A floor-standing control cabinet for pumps rests on a hollow plinth. Site cables and floor anchors are reached through windows in its front and rear faces, and each face needs a cover.

- The plinth's face is flat, 1000 wide and 200 high, with the floor directly below. Stay inside it.
- Datum: the middle of that face. The windows are 120 high and centred at mid-height: one 500 wide at x 0, and two 150 wide at x ±378. All three must be closed.
- The plinth offers M6 threads at x ±278 and ±478, at mid-height. Screw heads are 12 across.
- One person takes the cover off to anchor the cabinet or pull in cables, and puts it back.
- It carries no load in service.
- Indoor plant room, up to 40 °C, with dust, splashing water and a wet floor.
- 600 a year.

The cover only has to close three windows on a face that is already flat, so it is a flat sheet of DC01, 1.52 thick, without folds. Laser cutting gives outline and holes in one step and needs no tool. Black powder protects it from splash and the wet floor.

- **Outline:** 998 × 198, with corners of radius 2. That leaves 1 mm at every edge, so the cover neither stands on the floor nor sticks out past the plinth's ends.
- **Holes:** four of 6.6 at x ±278 and ±478. They let the cover shift 0.3 each way on its M6 screws, and heads of 12 still cover them. All four fall on solid metal between and beside the windows.
- **Handling:** 0.998 × 0.198 m × 1.52 mm × 7850 kg/m³ = 2.4 kg, which one person holds in place while starting the screws.

The model, in build123d:

```python
"""Plinth cover."""

import math
from functools import cache
from build123d import *

WIDTH = 1000
PLINTH_H = 200
SKIN_T = 1.52
CLEAR = {4: 4.5, 5: 5.5, 6: 6.6, 12: 14}


def along_x(places):
    return [(x, 0) for x in places]


COVER_SCREW_X = (-478, -278, 278, 478)


def prism(sketch, start, end, plane=Plane.XY, mode=Mode.ADD, taper=0):
    """Extrudes a sketch along the plane's normal, from start to end."""
    extrude(plane.offset(start) * sketch, abs(end - start), dir=plane.z_dir * math.copysign(1, end - start), taper=taper, mode=mode)


def pads(width, height, start, end, at=((0, 0),), radius=0, plane=Plane.XY, mode=Mode.ADD):
    with BuildSketch() as s:
        with Locations(*at):
            if radius:
                RectangleRounded(width, height, radius)
            else:
                Rectangle(width, height)
    prism(s.sketch, start, end, plane, mode)


def bosses(d, start, end, at=((0, 0),), plane=Plane.XY, mode=Mode.ADD):
    with BuildSketch() as s:
        with Locations(*at):
            Circle(d / 2)
    prism(s.sketch, start, end, plane, mode)


def holes(*sizes, **words):
    bosses(*sizes, **words, mode=Mode.SUBTRACT)


@cache
def make_plinth_cover():
    with BuildPart() as p:
        pads(WIDTH - 2, PLINTH_H - 2, 0, SKIN_T, radius=2)
        holes(CLEAR[6], 0, SKIN_T, along_x(COVER_SCREW_X))
    return p.part


result = make_plinth_cover()
```
